A cam drives a diesel's unit injector through this lever and a push rod, at 15 kN on the rod and 16.4 kN on the roller. Nothing should yield at 1.5 times that.

Take x outward from the pivot axis, y along it from mid-width, and z up the rod. The lever rocks 13° upward from rest on a hardened 24.96 mm shaft, in a gap of 58.2 mm. Ports of 3 mm in the shaft, at y 0, face +x and -x and bring oil at 3 to 5 bar, up to 120 °C.

The lever holds a 38 mm roller, 35 mm wide, at x 59.5, z -28. The roller's pin measures 20.04 × 51 mm and takes oil from above at y 21.5 or -21.5. A steel cup for the rod, 18.04 mm across and 9 high, stands at x 62 with its top at z 16 and needs oil from beneath.

Quantity: 24,000 a year.

At 15 kN the critical place is the bridge over the fork, which spans 35.4 mm. It has 15 mm of iron under the cup's seat. With its oil ways deducted it sees 7.5 kN × 18 mm / 1.34 cm³ = 100 MPa, or 150 MPa at the proof load. Ductile iron carries that, and can rock on the hardened shaft without a bush. The pin's press fit still sets it slightly at the feed's mouth.

The lever is sand cast, parted through the pivot. The fork is wide enough to cast with 2.5 mm of stock on each side, and it widens downward so that the mould forms it without a core. 

Oil crosses a pocket in the bore and follows a 7 mm gallery to a well under the cup. A low cross branch leads to a feed in one cheek, drilled straight down from a raised band across the head. Steel balls close both mouths.

The model, in FreeCAD:

```python
"""Injector lever."""

import FreeCAD as App
import Part
from FreeCAD import Vector
from math import acos, asin, cos, degrees, hypot, radians, sin, tan

SIDE_PLAY = 0.4  # of a roller in its fork
CHAMFER = 0.5
PIVOT_D = 25
HUB_W, WEB_W, HEAD_W, WEB_TOP, LENGTH = 58, 49, 51, 7, 80
SOCKET_X, BOSS_R, WALL_DRAFT, ROOT_R = 62, 17, 8, 2.5
PIN_X, PIN_D, CHEEK_R, ROLLER_W, SLOT_X, SLOT_R, FEED_Y = 59.5, 20, 15, 35, 35, 8.5, 21.5  # pin, fork and roller
SLOT_W = ROLLER_W + SIDE_PLAY
HUB_R, TOP, RIB_TOP, RIB_W = 18, 16, 13.5, 14
UNDER, PIN_DROP, SLOT_ROOF = 10.5, 28, 8  # below the pivot
SLOT_FILLET = 1
DRAFT, STOCK, BLEND, FILLET, CAST_EDGE, SEAM = 1.5, 2.5, 6, 3, 0.8, 0.4
OVERSIZE = 36  # half width of a lever before it is trimmed to its plan
BAND_W, BAND_FLARE, SHOULDER_Z = 18, 4, 1
RAMP_Z, RAMP_X, RAMP_R = 11.5, 33, 40
WAIST_X, WAIST_R, HEAD_X = (16.5, 23.5), 10, (38, 44)
GALLERY_D, GALLERY_DROP, GALLERY_ANGLE = 7, 6, 6.5  # it passes under the pivot's axis, so that its entry misses the rear port
POCKET_D, POCKET_W, POCKET_DEPTH = 20, 5, 1.5  # in the pivot bore; it joins the front port to the gallery over the whole swing
WELL_D, WELL_AHEAD, GALLERY_SHORT = 7, 0.5, 3  # from the pin; gallery and branch open only into the well, and are deburred through it
BRANCH_D, BRANCH_Z, FEED_D, OVERLAP = 3.8, -4, 3.5, 1.5  # the branch lies low, so that its crossing with the feed is deburred from the pin hole
BALL_SEAT_D = 3.93
BALL_SEAT = 4
BALL_LEAD = 0.2
SOCKET_D = 18
SOCKET_H = 9


def outline(corners, z=0):
    """The edges round the corners (u, v), or (u, v, radius)."""
    bends = []
    for i, (u, v, *radius) in enumerate(corners):
        corner = Vector(u, v, z)
        if not radius:
            bends.append([corner])
            continue
        r = radius[0]
        back = (Vector(*corners[i - 1][:2], z) - corner).normalize()
        ahead = (Vector(*corners[(i + 1) % len(corners)][:2], z) - corner).normalize()
        half = back.getAngle(ahead) / 2
        bends.append([corner + back * (r / tan(half)),
                      corner + (back + ahead).normalize() * (r / sin(half) - r),
                      corner + ahead * (r / tan(half))])
    edges = []
    for i, bend in enumerate(bends):
        if len(bend) == 3:
            edges.append(Part.Arc(*bend).toShape())
        following = bends[(i + 1) % len(bends)][0]
        if bend[-1].distanceToPoint(following) > 1e-6:
            edges.append(Part.LineSegment(bend[-1], following).toShape())
    return edges


def rounded(*corners):
    """A face through the corners (u, v), or (u, v, radius)."""
    return Part.Face(Part.Wire(outline(corners)))


def symmetric(*corners):
    """The corners of a whole outline, from those on one side of the u axis."""
    return [(u, -v, *radius) for u, v, *radius in corners] + [corner for corner in corners[::-1] if corner[1]]


def inset(corners, by):
    """The corners of a counterclockwise outline moved inwards, its bends kept concentric."""
    moved = []
    for i, (u, v, *radius) in enumerate(corners):
        corner = Vector(u, v, 0)
        back = (corner - Vector(*corners[i - 1][:2], 0)).normalize()
        ahead = (Vector(*corners[(i + 1) % len(corners)][:2], 0) - corner).normalize()
        turn = back.cross(ahead).z
        corner = corner + (ahead - back) * (by / turn)
        moved.append((corner.x, corner.y, *[r - by if turn > 0 else r + by for r in radius]))
    return moved


def tapered(corners, height, taper):
    """A prism on a counterclockwise outline, whose walls lean inwards by the taper."""
    low = outline(corners)
    high = outline(inset(corners, height * tan(radians(taper))), height)
    faces = [Part.Face(Part.Wire(low)), Part.Face(Part.Wire(high))]
    for foot, head in zip(low, high):
        a, b = foot.valueAt(foot.FirstParameter), foot.valueAt(foot.LastParameter)
        c, d = head.valueAt(head.LastParameter), head.valueAt(head.FirstParameter)
        if isinstance(foot.Curve, Part.Circle):
            angle = degrees(foot.LastParameter - foot.FirstParameter)
            faces.append(Part.LineSegment(a, d).toShape().revolve(foot.Curve.Center, foot.Curve.Axis, angle))
        else:
            faces.append(Part.Face(Part.makePolygon([a, b, c, d, a])))
    return Part.Solid(Part.Shell(faces))


def across(side):
    """A side view, extruded over the whole width."""
    solid = side.extrude(Vector(0, 0, 2 * OVERSIZE))
    return solid.translated(Vector(0, 0, -OVERSIZE)).rotated(Vector(0, 0, 0), Vector(1, 0, 0), 90)


def drafted(plan):
    """The room inside a plan, with draft both ways from the parting."""
    half = tapered(plan, 2 * PIN_DROP, DRAFT)
    return half.fuse(half.mirror(Vector(0, 0, 0), Vector(0, 0, 1)))


def turned(at, along, *profile):
    """A solid of revolution from its profile (radius, depth)."""
    points = [Vector(r, 0, depth) for r, depth in profile]
    solid = Part.Face(Part.makePolygon([*points, points[0]])).revolve(Vector(0, 0, 0), Vector(0, 0, 1), 360)
    # The seam is turned away from where the holes cross
    turn = App.Rotation(Vector(0, 0, 1), Vector(*along)) * App.Rotation(Vector(0, 0, 1), 60)
    solid.Placement = App.Placement(Vector(*at), turn)
    return solid


def drilling(at, along, d, depth):
    """What a twist drill takes out, from its approach to its point."""
    return turned(at, along, (0, -1), (d / 2, -1), (d / 2, depth), (0, depth + d / 2 / tan(radians(59))))


def countersunk(at, along, d, lead, depth):
    """A flat-bottomed hole with a chamfered mouth."""
    return turned(at, along, (0, 0), (d / 2 + lead, 0), (d / 2, lead), (d / 2, depth), (0, depth))


def cross_hole(at, d, width):
    """A hole over a width of the lever, chamfered at both ends."""
    r, end = d / 2, width / 2
    return turned(at, (0, 1, 0), (0, -end), (r + CHAMFER, -end), (r, CHAMFER - end),
                  (r, end - CHAMFER), (r + CHAMFER, end), (0, end))


def middle_of(edge):
    return edge.valueAt(edge.getParameterByLength(edge.Length / 2))


def underside():
    """Side view of the hub, the web below the parting, and the fork."""
    front, back, end = PIN_X - CHEEK_R, PIN_X + CHEEK_R, LENGTH + BLEND
    web = across(rounded((0, 1), (0, -UNDER), (front - 1, -UNDER, BLEND), (front, -PIN_DROP), (back, -PIN_DROP),
                         (back + 1, -UNDER, FILLET), (end, 2 - UNDER), (end, 1)))
    cheek = Part.makeCylinder(CHEEK_R, 2 * OVERSIZE, Vector(PIN_X, -OVERSIZE, -PIN_DROP), Vector(0, 1, 0))
    hub = Part.makeCylinder(HUB_R, 2 * OVERSIZE, Vector(0, 0, -OVERSIZE))
    hub = hub.rotated(Vector(0, 0, 0), Vector(1, 0, 0), 90)
    seam = across(rounded((-HUB_R - SEAM, -0.2), (-HUB_R + SEAM, -3), (-HUB_R + SEAM, 3),
                          (-HUB_R - SEAM, 0.2)))  # parting seam
    solid = web.multiFuse([cheek, hub, seam]).removeSplitter()
    corner = Vector(HUB_R, 0, -UNDER)
    edges = [edge for edge in solid.Edges if not edge.Degenerated]
    return solid.makeFillet(BLEND, [min(edges, key=lambda edge: middle_of(edge).distanceToPoint(corner))])


def inner_edges(body, low, high):
    """The edges between two heights that don't lie on the rim of an untrimmed lever."""
    def inside(edge):
        middle = middle_of(edge)
        return (HUB_R / 2 + 1 <= middle.x <= LENGTH + BLEND
                and abs(middle.y) <= OVERSIZE - 1
                and low - 0.1 <= middle.z <= high + 0.1)

    return [edge for edge in body.Edges if not edge.Degenerated and inside(edge)]


def on_hub(edge):
    middle = middle_of(edge)
    return abs(hypot(middle.x, middle.z) - HUB_R) < 0.01


def injector_casting():
    web, pad, hub_pad, far = WEB_W / 2, HEAD_W / 2 + STOCK, HUB_W / 2 + STOCK, 2 * LENGTH
    block = Part.makeBox(LENGTH, 2 * OVERSIZE, 2 * TOP, Vector(HUB_R / 2, -OVERSIZE, 0))

    # Rib, socket boss and cross band, on a web that falls from the hub
    # The flares touch the boss at these angles from the u axis
    at_rib = asin((RIB_W / 2 + BAND_FLARE) / (BOSS_R + BAND_FLARE))
    at_band = acos((BAND_W / 2 + BAND_FLARE) / (BOSS_R + BAND_FLARE))
    between, knee = (at_rib + at_band) / 2, BOSS_R / cos((at_band - at_rib) / 2)
    flare = (BOSS_R - BAND_W / 2 * cos(at_band)) / sin(at_band)
    rib = symmetric(
        (0, RIB_W),
        (HUB_R + 2, RIB_W / 2, 20),
        (SOCKET_X - (BOSS_R - RIB_W / 2 * sin(at_rib)) / cos(at_rib), RIB_W / 2, BAND_FLARE),
        (SOCKET_X - knee * cos(between), knee * sin(between), BOSS_R),
        (SOCKET_X - BAND_W / 2, flare, BAND_FLARE),
        (SOCKET_X - BAND_W / 2, 1.5 * OVERSIZE),
        (SOCKET_X + BAND_W / 2, 1.5 * OVERSIZE),
        (SOCKET_X + BAND_W / 2, flare, BAND_FLARE),
        (SOCKET_X + BOSS_R / cos(at_band), 0, BOSS_R),
    )
    casting = tapered(rib, TOP - WEB_TOP + 2, WALL_DRAFT).translated(Vector(0, 0, WEB_TOP - 1))
    casting = casting.fuse(across(rounded((0, 0), (far, 0), (far, WEB_TOP), (RAMP_X, WEB_TOP, RAMP_R), (0, RAMP_Z))))
    casting = casting.common(block).removeSplitter()
    casting = casting.makeFillet(ROOT_R, inner_edges(casting, WEB_TOP, RIB_TOP - 1))

    # The boss stands above the rib
    rise = TOP - RIB_TOP
    rim = SOCKET_X - BOSS_R + rise
    casting = casting.cut(across(rounded((0, RIB_TOP), (rim - FILLET, RIB_TOP, rise), (rim, TOP, 1.5),
                                         (far, TOP), (far, 2 * TOP), (0, 2 * TOP)))).removeSplitter()
    casting = casting.makeFillet(CAST_EDGE, [edge for edge in inner_edges(casting, TOP, TOP)
                                             if isinstance(edge.Curve, Part.Line)
                                             and middle_of(edge).x > rim + FILLET])

    # Hub and fork, with the gap cast in
    casting = casting.fuse(underside()).removeSplitter()
    casting = casting.makeFillet(FILLET / 2, [edge for edge in inner_edges(casting, WEB_TOP, TOP) if on_hub(edge)])
    gap = SLOT_W / 2 - STOCK
    room = rounded((-gap, -UNDER, FILLET), (-gap - 1.5, -2 * PIN_DROP),
                   (gap + 1.5, -2 * PIN_DROP), (gap, -UNDER, FILLET)).extrude(Vector(0, 0, LENGTH))
    room.Placement = App.Placement(Vector(SLOT_X, 0, 0), App.Rotation(Vector(1, 1, 1), 120))  # u along y, v along z
    casting = casting.cut(room)

    # Shoulders along the web, before and behind the band
    edge, before, behind = web - 0.3, SOCKET_X - BAND_W / 2 - 1.5, SOCKET_X + BAND_W / 2 + 1.5
    wide = 2 * OVERSIZE
    for corners in (
        [(WAIST_X[1] + edge - wide, wide), (WAIST_X[1], edge, WAIST_R), (before, edge, FILLET), (before, wide)],
        [(behind, wide), (behind, edge, FILLET), (far, edge), (far, wide)],
    ):
        hollow = tapered(corners, HUB_R, -WALL_DRAFT).translated(Vector(0, 0, SHOULDER_Z))
        hollow = hollow.common(block).removeSplitter()
        hollow = hollow.makeFillet(ROOT_R, inner_edges(hollow, SHOULDER_Z, SHOULDER_Z))
        casting = casting.cut(hollow).cut(hollow.mirror(Vector(0, 0, 0), Vector(0, 1, 0)))

    # Plan, with pads for the hub faces and the cheeks
    plan = symmetric((-HUB_R - 2, hub_pad), (WAIST_X[0], hub_pad, 2), (WAIST_X[1], web, WAIST_R),
                     (HEAD_X[0], web, BLEND), (HEAD_X[1], pad, FILLET), (LENGTH, pad))
    return casting.removeSplitter().common(drafted(plan)).removeSplitter()


body = injector_casting()

# Hub faces and cheeks
hub_faces = Part.makeBox(2 * SLOT_X, HUB_W, 4 * PIN_DROP, Vector(-SLOT_X, -HUB_W / 2, -2 * PIN_DROP))
cheeks = Part.makeBox(3 * LENGTH, HEAD_W, 4 * PIN_DROP, Vector(-1.5 * LENGTH, -HEAD_W / 2, -2 * PIN_DROP))
body = body.common(hub_faces.fuse(cheeks).removeSplitter())

# Fork
slot = rounded(*symmetric((SLOT_X, SLOT_W / 2, SLOT_R), (LENGTH + 10, SLOT_W / 2)))
slot = slot.extrude(Vector(0, 0, -2 * PIN_DROP)).translated(Vector(0, 0, -SLOT_ROOF))
slot = slot.makeFillet(SLOT_FILLET, [edge for edge in slot.Edges if edge.BoundBox.ZMin > -SLOT_ROOF - 0.1])
body = body.cut(slot)

# Pivot, pin holes and socket seat
body = body.cut(cross_hole((0, 0, 0), PIVOT_D, HUB_W))
body = body.cut(cross_hole((PIN_X, 0, -PIN_DROP), PIN_D, HEAD_W))
body = body.cut(countersunk((SOCKET_X, 0, TOP), (0, 0, -1), SOCKET_D, CHAMFER, SOCKET_H)).removeSplitter()

# Oil ways
pocket = Part.makeCylinder(POCKET_D / 2, POCKET_W,
                           Vector((PIVOT_D - POCKET_D) / 2 + POCKET_DEPTH, -POCKET_W / 2, 0), Vector(0, 1, 0))
floor = TOP - SOCKET_H
gallery = drilling((-HUB_R, 0, -GALLERY_DROP), (1, 0, 0), GALLERY_D, HUB_R + PIN_X - GALLERY_SHORT)
gallery = gallery.rotated(Vector(0, 0, 0), Vector(0, 1, 0), -GALLERY_ANGLE)
well = drilling((PIN_X + WELL_AHEAD, 0, floor), (0, 0, -1), WELL_D, floor - BRANCH_Z)
branch_mouth, feed_mouth = (PIN_X, -HEAD_W / 2, BRANCH_Z), (PIN_X, FEED_Y, TOP)
branch = drilling(branch_mouth, (0, 1, 0), BRANCH_D, HEAD_W / 2 + FEED_Y - OVERLAP)
feed = drilling(feed_mouth, (0, 0, -1), FEED_D, TOP + PIN_DROP - PIN_D / 2 + OVERLAP)
body = body.cut(pocket).cut(gallery).cut(well).cut(branch).cut(feed)

# The oil ways whose mouths a ball closes
for mouth, into in ((branch_mouth, (0, 1, 0)), (feed_mouth, (0, 0, -1))):
    body = body.cut(countersunk(mouth, into, BALL_SEAT_D, BALL_LEAD, BALL_SEAT))

result = body.removeSplitter()
Part.show(result)
```
